A vertical water turbine discharges downward into a draft tube that the site provides. We need the flange that joins the two, 100 a year.

- Draft tube: DN250 with PN10 drilling, twelve 22 mm holes on a 350 mm circle. Its joint face is 100 mm above the floor.
- Turbine throat: a welded-in steel tube on the same axis, 273.05 mm outside and 251 mm inside, whose lower end is 110 mm above the floor.
- Water leaves at about 5.7 m/s, and the draft tube recovers its energy, so the passage shouldn't step.
- The case is proved at 1.5 bar with this outlet blanked. Over the bore that is 7.4 kN.
- A fitter bolts up the joint by hand, working close to the floor in a damp hut.

The drilling and the 395 mm outside diameter follow the DN250 PN10 pattern; the pressure is far lower. The open questions are how the throat meets the flange and how thick the plate must be.

I let the throat stand in a recess 8 mm deep, with 0.1 mm of room all round. It centres itself for welding, and the seam lies on top, away from the gasket. Under the tube 10 mm of plate remains, bored to the same 251 mm, so the water meets no step and the joint face is unbroken.

The flange is 18 mm thick. At proof, 7.4 kN acts on a 38 mm lever from bolt circle to throat, which gives about 6 MPa in the plate beside the weld.

It's plasma cut from S235 plate, then turned, since recess, bore and face must share one axis. The holes are drilled in a jig. Bore mouth and holes are chamfered 0.5 mm for the fitter's hands.

CAD program (OpenSCAD, mm):

```openscad
// Outlet flange. z = 0 is its joint face, 100 mm above the floor; the throat stands in the recess on top.

$fn = 360;

WELD_GAP = 0.1;
EDGE_BREAK = 0.5;
FLANGE_HOLE = 22;
FLANGE_HOLES = 12;
THROAT_D = 251;
THROAT_PIPE_D = 273.05;
OUTLET_D = 395;
OUTLET_T = 18;
OUTLET_CIRCLE = 350;
OUTLET_RECESS = 8;
RIM_CHAMFER = 1.5;
eps = 0.01;

recess = THROAT_PIPE_D / 2 + WELD_GAP;
floor_z = OUTLET_T - OUTLET_RECESS;

// Places evenly round the flange's axis.
module circle_of(count, d, z = 0, start = 0) {
    for (k = [0 : count - 1])
        rotate([0, 0, start + 360 / count * k])
            translate([d / 2, 0, z])
                children();
}

// A through hole with both mouths broken, down from z = 0.
module deburred(d, depth) {
    rotate_extrude()
        polygon([
            [0, eps],
            [0, -depth - eps],
            [d / 2 + EDGE_BREAK, -depth - eps],
            [d / 2 + EDGE_BREAK, -depth],
            [d / 2, EDGE_BREAK - depth],
            [d / 2, -EDGE_BREAK],
            [d / 2 + EDGE_BREAK, 0],
            [d / 2 + EDGE_BREAK, eps]
        ]);
}

module flange_body() {
    rotate_extrude()
        polygon([
            [THROAT_D / 2, EDGE_BREAK],
            [THROAT_D / 2 + EDGE_BREAK, 0],
            [OUTLET_D / 2 - RIM_CHAMFER, 0],
            [OUTLET_D / 2, RIM_CHAMFER],
            [OUTLET_D / 2, OUTLET_T - RIM_CHAMFER],
            [OUTLET_D / 2 - RIM_CHAMFER, OUTLET_T],
            [recess + EDGE_BREAK, OUTLET_T],
            [recess, OUTLET_T - EDGE_BREAK],
            [recess, floor_z],
            [THROAT_D / 2, floor_z]
        ]);
}

difference() {
    flange_body();
    circle_of(FLANGE_HOLES, OUTLET_CIRCLE, OUTLET_T, 180 / FLANGE_HOLES)
        deburred(FLANGE_HOLE, OUTLET_T);
}
```
